This conductor carries 4.5 A at 13.56 MHz through a screening wall, from a power detector to a capacitor's strap. Its datum is a flat, 10 x 5.3 mm, on a cross rod with an M4 thread 7 mm deep. The strap's near face lies 191 mm from there and is held by an M4 screw that enters 8 mm. Between 19 and 26 mm an insulating bush with a 6.2 mm bore sits in the wall; it is loose, and the conductor has to stop it from sliding out toward the strap. The fitter can reach the conductor only from the side, near the strap. Three hundred are made a year.

A single turned rod can be conductor, stud and bush retainer at once. I take 8 mm brass C360 bar, which threads well, and plate it with 10 µm of silver for the contact faces. That adds 0.04 mm to the stud's pitch diameter and can take as much from the tapped hole's, while a 6g thread leaves only 0.022 mm, so both threads are cut to pass their gauges after plating.

- The M4 stud is 7 mm long with a 3.0 mm relief at the shoulder, so the shoulder seats fully. The relief limits tightening: 0.8 N·m gives about 1000 N, or 141 MPa there, so that is the torque I set.
- The first 26.5 mm is turned to 6 mm and passes through the bush. The step up to 8 mm then holds the bush in the wall with 0.5 mm of play.
- The far end is drilled 13 mm deep and tapped M4 for the strap's screw.
- A 3 mm cross hole at 160 mm takes a bar. It turns the rod in, and holds it while the strap's screw is tightened, which would otherwise overload the stud.

The model, in FreeCAD:

```python
"""Feed rod. Carries the input from the detector to the load strap; its shoulder lies on z = 0, and its step keeps the bush in the screening wall."""

import FreeCAD as App
import Part
from FreeCAD import Vector

T = 1.5
DIVIDER_X = 35  # the screening wall's face toward the cross rod
PITCH = {3: 0.5, 4: 0.7, 6: 1, 8: 1.25}
N_X = 59.5
TAP_DEPTH = 9.5
DRILL_DEPTH = 12
ROD_D = 8
ROD_FLAT = 3
FEED_STUD = 7
FEED_NECK = 6
TOMMY_D = 3
TOMMY_AT = 160
BUSH_PLAY = 0.5
BUSH_STEPS = [(20, 3), (15, 7)]
CAP_L = 115
POST_L = 50
PLATE_T = 3
CAP_X = DIVIDER_X - T - POST_L - PLATE_T  # the capacitor's drive end
FIXED_X = CAP_X - CAP_L  # the capacitor's fixed end, where the strap's near face lies
X = Vector(1, 0, 0)
Z = Vector(0, 0, 1)


def turned(steps, start=0):
    """A round piece along z; steps are diameter and the z at which it ends."""
    pieces = []
    for d, end in steps:
        pieces.append(Part.makeCylinder(d / 2, end - start, Vector(0, 0, start)))
        start = end
    return pieces[0].multiFuse(pieces[1:]).removeSplitter()


def relief(d):
    """A thread's relief at a shoulder: diameter, width."""
    return round(d - 1.4 * PITCH[d], 1), 1.5 if d > 6 else 1.2


FEED_L = N_X - ROD_FLAT - FIXED_X
BUSH_X = DIVIDER_X - T - BUSH_STEPS[0][1]
FEED_NECK_L = N_X - ROD_FLAT - BUSH_X + BUSH_PLAY

neck, wide = relief(4)
rod = turned([(4, -wide), (neck, 0), (FEED_NECK, FEED_NECK_L), (ROD_D, FEED_L)], -FEED_STUD)
rod = rod.makeChamfer(0.5, [e for e in rod.Edges if abs(e.CenterOfMass.z + FEED_STUD) < 0.01])

top = Vector(0, 0, FEED_L)
rod = rod.cut(Part.makeCylinder(2, TAP_DEPTH + 1, top, -Z))
rod = rod.cut(Part.makeCylinder((4 - PITCH[4]) / 2, DRILL_DEPTH + 1, top, -Z))
rod = rod.cut(Part.makeCylinder(TOMMY_D / 2, 2 * ROD_D, Vector(-ROD_D, 0, TOMMY_AT), X))

result = rod
Part.show(result)
```
